A vacuum pump stands on four of these and is bolted to the tool frame through them. That makes 1,200 a year.

The datum is the flat underside of the pump's aluminium base. It has an M10 x 1.5 thread, 19 mm deep, for each leg, 100 mm from the pump's axis. On the same axis an M8 screw comes up through the frame.

An oil cup hangs 57 mm below the datum and must stay off the frame. The pump is 326 mm high above the datum, and 440 mm is allowed in all. The cup's rim and the base's edge each lie 20 mm from the leg's axis.

At 32 kg, each leg carries 78 N. The worst case is a rotor that stops in 0.1 s: 0.011 kg·m² x 2,513 rad/s / 0.1 s = 276 N·m, or 690 N sideways on each leg. The pump is baked at 100 °C.

The leg joins two threads on one axis and holds the cup clear of the frame. I turn it from 6061 bar.

It is 65 mm long, which leaves 8 mm under the cup. At 36 mm across it keeps 2 mm from the cup's rim.

The width matters when the rotor stops suddenly. The side force gives 690 N x 65 mm = 45 N·m at the base. The leg then rocks on the edge of its shoulder, 17.5 mm from the axis, so the stud pulls with 2.6 kN. Its relief is 7.6 mm across, or 45 mm², which makes 57 MPa. 6061-T6 carries that easily.

The M10 stud is 16 mm long. The relief at its root lets the shoulder seat flat. The M8 thread in the sole is 16 mm deep, two diameters, because it is cut in aluminium. A 6 mm cross hole near the top takes a tommy bar for tightening.

CAD program (OpenSCAD, mm):

```openscad
// Leg. It is tightened by a tommy bar, and bolted down by the thread in its sole.

$fn = 96;

EDGE = 0.5;
LEG_R = 18;
LEG_H = 65;
LEG_D = 10;  // thread of the stud
LEG_LENGTH = 16;
ANCHOR_D = 8;  // thread in the sole
ANCHOR_PITCH = 1.25;
TOMMY_D = 6;
TOMMY_Z = -12;
RELIEF_W = 3;
RELIEF_DEPTH = 1.2;
TAPPED = 16;  // depth of a blind thread
CHAMFER = 1;  // at the sole and at the tip of the stud

eps = 0.01;
stud = LEG_D / 2;

// Blind thread going up from z = 0, drilled three pitches deeper.
module tap(size, pitch, depth) {
    translate([0, 0, -eps]) {
        cylinder(d = size, h = depth + eps);
        cylinder(d = round((size - pitch) * 10) / 10, h = depth + 3 * pitch + eps);
    }
}

module body() {
    rotate_extrude()
        polygon([
            [0, -LEG_H],
            [LEG_R - CHAMFER, -LEG_H],
            [LEG_R, -LEG_H + CHAMFER],
            [LEG_R, -EDGE],
            [LEG_R - EDGE, 0],
            [stud - RELIEF_DEPTH, 0],
            [stud - RELIEF_DEPTH, RELIEF_W],
            [stud, RELIEF_W],
            [stud, LEG_LENGTH - CHAMFER],
            [stud - CHAMFER, LEG_LENGTH],
            [0, LEG_LENGTH]
        ]);
}

difference() {
    body();
    translate([0, 0, -LEG_H])
        tap(ANCHOR_D, ANCHOR_PITCH, TAPPED);
    translate([0, 0, TOMMY_Z])
        rotate([90, 0, 0])
            cylinder(d = TOMMY_D, h = 2 * LEG_R + 2 * eps, center = true);
}
```
